Process gas for a sputter chamber leaves a tee at the cabinet's right side and enters under the chamber. One pipe joins the two.

Datum: the tee's mouth, x to the right, y to the rear.

- Tee: 1/4 inch compression fitting (6.35 mm tube), mouth at 0, 0, facing the front.
- Elbow under the chamber: the same fitting, mouth at x -389.3, y -181, also facing the front, at the same height.
- Each fitting takes 12 mm of straight tube and must be undone for service.
- Gas: argon and oxygen, up to 0.4 L/min together, at anything from vacuum to 2 bar.
- It must be clean inside and add no leaks between its ends.
- One for each coater, 40 coaters a year.

Both mouths face the front at one height, so a flat U with two right-angle bends joins them, without a joint on the way. It is one length of 6.35 x 0.9 mm tube in 316L, which oxygen doesn't attack and ferrules grip well. It is electropolished.

The cross run's distance to the front is free. It lies 221 mm in front of the tee and 40 mm in front of the elbow. With bends of 15 mm radius, that leaves 25 mm of straight tube outside the elbow's mouth, so the bend stays clear of the ferrule. The legs from corner to corner are 233, 389.3 and 52 mm, with 12 mm in each fitting.

Since both bends lie in one plane, the tube needs no turn between them on the bender. The long legs also flex a little, which takes up small errors between the fittings.

CAD program (CadQuery, mm):

```python
"""Gas line. The origin is the tube's end inside the tee, 12 mm to the rear of the tee's mouth."""

import cadquery as cq

FRAME_W = 840
BAR = 40
INNER_X = FRAME_W / 2 - BAR
CHAMBER_X, CHAMBER_Y = -122, -130
GAS_PORT = (95, 10)
GAS_TUBE = 6.35
GAS_WALL = 0.9
PLATE_T = 2
PLATE_X = INNER_X - PLATE_T
CARRIER_T = 3
GAS_AXIS = 12.7
GAS_GRIP = 12
GAS_BEND = 15
FITTING_REACH = 25
FLOW_Y = 310
FLOW_L = 124
SHUTOFF_L = 62
GAS_LINK = 74
GAS_GAP = GAS_LINK - 2 * GAS_GRIP
SHUTOFF_Y = FLOW_Y - FLOW_L / 2 - GAS_GAP - SHUTOFF_L / 2
GAS_TEE_Y = SHUTOFF_Y - SHUTOFF_L / 2 - GAS_GAP - FITTING_REACH
GAS_X, GAS_LOOP_Y = PLATE_X - CARRIER_T - GAS_AXIS, -185
GAS_LINE = (GAS_TEE_Y - FITTING_REACH + GAS_GRIP - GAS_LOOP_Y, GAS_X - CHAMBER_X - GAS_PORT[0], CHAMBER_Y + GAS_PORT[1] - FITTING_REACH + GAS_GRIP - GAS_LOOP_Y)


def pipe(loop, across, back, radius, d, clear):
    """Sweeps a tube along straights joined by bends."""
    path = (
        cq.Workplane("XY")
        .moveTo(0, 0)
        .lineTo(0, radius - loop)
        .tangentArcPoint((-radius, -radius), relative=True)
        .lineTo(radius - across, -loop)
        .tangentArcPoint((-radius, radius), relative=True)
        .lineTo(-across, back - loop)
        .wire()
    )
    return cq.Workplane("XZ").circle(d / 2).circle(clear / 2).sweep(path)


loop, across, back = GAS_LINE
line = pipe(loop, across, back, GAS_BEND, GAS_TUBE, GAS_TUBE - 2 * GAS_WALL)

result = line
```
